Spacers hold the two decks of a light quadcopter 25 mm apart and take the screws from both sides.

- Each end meets a flat laminate deck with a 3.2 mm hole.
- An M3 screw enters each end by 4.5 to 6.5 mm, depending on what is clamped on top, and pulls 650 N.
- The deck's rim is only 5.3 mm wide where most of the spacers stand, and they mustn't overhang it.
- The screws come out for repairs many times in the product's life.
- Low mass matters: there are thirteen in each aircraft.
- 3,900 a year, for dry indoor use.

A rim of 5.3 mm allows a 5 mm round post, which is a stock bar size, so the outside needs no turning to diameter. I choose aluminium 6061-T6 for low mass with threads that stand repeated use; a plastic post would creep under 650 N.

The post is parted off at 25 mm. Both ends are drilled 2.5 mm to a depth of 10 mm and tapped M3 for 8 mm, which takes the deepest screw at 6.5 mm with room to spare. The shallowest, 4.5 mm, still engages 1.5 diameters. The two holes leave 5 mm solid in the middle.

The outer edges have a 0.3 mm chamfer. That leaves an end face 4.4 mm across, of which 7.2 mm² bear on the deck round its 3.2 mm hole. The screw's pull puts 650 / 7.2 = 90 MPa on it, well below yield.

A smooth post would turn along with a tight screw at a repair, and fingers or pliers would find no hold on it. So a fine diamond knurl, 0.1 mm deep, is rolled on between plain ends 1.5 mm long. Its crests stand about 0.05 mm proud, which makes the post 5.1 mm across, still within the 5.3 mm rim. It is rolled before the holes are drilled, since the wall round the threads is only 1 mm and could give under the rollers. The program states the knurl's sizes but doesn't draw it.

The part in FreeCAD (millimetres):

```python
"""Post."""

import FreeCAD as App
import Part
from FreeCAD import Vector

POST_H = 25
POST_D, POST_THREAD, POST_TAP_DRILL, POST_DRILLED, POST_TAPPED, POST_CHAMFER = 5, 3, 2.5, 10, 8, 0.3
# a fine diamond knurl, from 1.5 and 0.1 deep, between plain ends; it is rolled on before drilling and not drawn

post = Part.makeCylinder(POST_D / 2, POST_H)
post = post.makeChamfer(POST_CHAMFER, [e for e in post.Edges if isinstance(e.Curve, Part.Circle)])

for end, inward in ((Vector(0, 0, POST_H), Vector(0, 0, -1)), (Vector(0, 0, 0), Vector(0, 0, 1))):
    post = post.cut(Part.makeCylinder(POST_TAP_DRILL / 2, POST_DRILLED, end, inward))
    post = post.cut(Part.makeCylinder(POST_THREAD / 2, POST_TAPPED, end, inward))

result = post
Part.show(result)
```
